- A foosball table's ball tends to die in the corners of the field. This part must send a slow 35 mm ball back toward the players.
- It sits in a recess 4 mm deep in the field board. The recess is bounded by two walls at right angles and a straight line that meets each wall 240 mm from the corner.
- The goal opening begins 243 mm from the side wall and must stay level.
- A 1 mm printed sheet is glued over part and board, and must show no step where they meet.
- Load: a hand pressing with 200 N, on a part supported all over.
- Dry rooms. Four per table, 12,000 a year.

The ball needs a steady slope with no flat spot, so the top is a single plane. It rises 10 mm from the long edge to the corner. Over the 170 mm between them that is 3.4 degrees.

MDF suits a part that is supported all over and glued on both faces. A wedge laid on top of the board would have to end in a feather edge, which chips and shows through the sheet. Sunk into the recess, this one is still 4 mm thick at its low edge, flush with the board, and 14 mm at the corner.

The triangle is mitred from a strip of board. Its slope is then faced by a router with the part held on a tilted fixture, so the cutter works level.

The model, in CadQuery:

```python
"""Corner ramp."""

from math import radians, sin
import cadquery as cq

RAMP, RAMP_RISE = 240, 10  # the corners rise from the goal posts
RAMP_SINK = 4  # wedges let into the board carry them
RAMP_RUN = RAMP * sin(radians(45))

corner = (
    cq.Workplane("XY")
    .polyline([(0, 0), (RAMP_RUN, RAMP_RUN), (-RAMP_RUN, RAMP_RUN)])
    .close()
    .extrude(RAMP_RISE, both=True)
)

result = (
    cq.Workplane("YZ")
    .polyline([(0, -RAMP_SINK), (RAMP_RUN, -RAMP_SINK), (RAMP_RUN, 0), (0, RAMP_RISE)])
    .close()
    .extrude(RAMP_RUN, both=True)
    .intersect(corner)
)
```
